Inside a toy rocket launcher lies a syringe barrel, 16.5 mm in outside diameter. Its front end is already held; this part steadies the rear, 73 mm behind the front flange, and centres it.

The launcher is a box, 22 mm high and 29.5 mm wide inside. Top and bottom are 2.5 mm thick, and each has a crosswise slot of 11 by 2.1 mm on the centre line at this place. The barrel's axis is in the middle of the box. The part goes on over the barrel's nozzle end before the box is closed, by hand and without glue. It sees only light side loads. We need 20,000 a year.

The part has to grip a smooth tube and two slots with nothing but its own spring, which squeezed foam does well. It is 2.5 mm paper-faced foam board, die cut.

A 16 mm hole is 0.5 mm smaller than the barrel, so the foam gives and holds it. Above and below the hole 3 mm of board is left, and the 11 mm tabs stand right there and back it up. They fill the slots in top and bottom and stand 0.5 mm proud.

The body is 22 mm high, so it also props the two plates apart. It is 28.9 mm wide, which leaves 0.3 mm to each wall. A tight fit there as well would fight the tabs and could push the walls out.

The model, in FreeCAD:

```python
"""Bulkhead."""

import FreeCAD as App
import Part
from FreeCAD import Vector

BOARD = 2.5
TAB, PROUD = 11, 0.5  # width of a tab, and how far it stands out of its slot
NIB = 0.5
END_PLAY = 0.3
BOX_HIGH = 22
WALL_PITCH = 32
BULKHEAD_HOLE = 16  # a push fit on the barrel
length = WALL_PITCH - BOARD - 2 * END_PLAY
span = BOX_HIGH
tabs = (0,)
hole = BULKHEAD_HOLE
hole_at = 0


def rounded_plate(x, wide, high):
    plate = Part.makeBox(wide, high, BOARD, Vector(x - wide / 2, -high / 2, -BOARD / 2))
    corners = [e for e in plate.Edges if e.BoundBox.ZLength > BOARD / 2]
    return plate.makeFillet(NIB, corners)


panel = rounded_plate(0, length, span)
for x in tabs:
    panel = panel.fuse(rounded_plate(x, TAB, span + 2 * (BOARD + PROUD)))
panel = panel.removeSplitter()
if hole:
    panel = panel.cut(Part.makeCylinder(hole / 2, BOARD + 2, Vector(hole_at, 0, -BOARD / 2 - 1)))

result = panel
Part.show(result)
```
